Operators lay parts on this surface and a robot fills them with liquid silicone or epoxy. Spills are scraped off and wiped with solvent every day.

Requirements, from the middle of the table:
- It lies on a flat 5 mm aluminium plate, 720 x 1,018 mm, which is flush with the steel frame members in front of and behind it. The cabinet is 1,100 mm deep, and the surface should cover it from front to back.
- M4 threads in the frame are at x = ±338, y = ±536 mm.
- Fixed side strips begin at x = ±361 mm. Moving uprights pass at x = ±364 mm.
- Work of up to 30 kg stands anywhere on it.
- It should look dark and match the strips.
- We need 120 a year.

The plate below carries the 30 kg, so this sheet only has to wear well and lie flat. I use 2 mm stainless 304 with a gloss black coat. A scraper will go through any coat in time, and then the bare metal doesn't rust under the spills.

It is a plain laser-cut blank, 720 x 1,100 mm. The width leaves 1 mm to each side strip and 4 mm to the passing uprights. The length covers the front and rear frame members, so no joint runs across the working area to collect glue.

Four 4.5 mm holes at ±338 and ±536 mm take the M4 screws. They are 14 mm from the front and rear edges, out of the way of the work, and the sheet comes off with four screws when it is worn. The corners have a 1 mm radius, and the cut edges are broken because hands run along them.

CAD program (CadQuery, mm):

```python
"""Table."""

import cadquery as cq

CLEAR = {3: 3.4, 4: 4.5, 5: 5.5, 6: 6.6}

DEPTH = 1100
TOP_SHEET = 2
TABLE_HALF = 360
TABLE_SCREW_X = 338
TOP_SCREW_Y = 14

result = (
    cq.Workplane("XY")
    .box(2 * TABLE_HALF, DEPTH, TOP_SHEET, centered=(True, True, False))
    .edges("|Z")
    .fillet(1)
    .faces(">Z")
    .workplane(origin=(0, 0, TOP_SHEET))
    .rarray(2 * TABLE_SCREW_X, DEPTH - 2 * TOP_SCREW_Y, 2, 2)
    .hole(CLEAR[4])
)
```
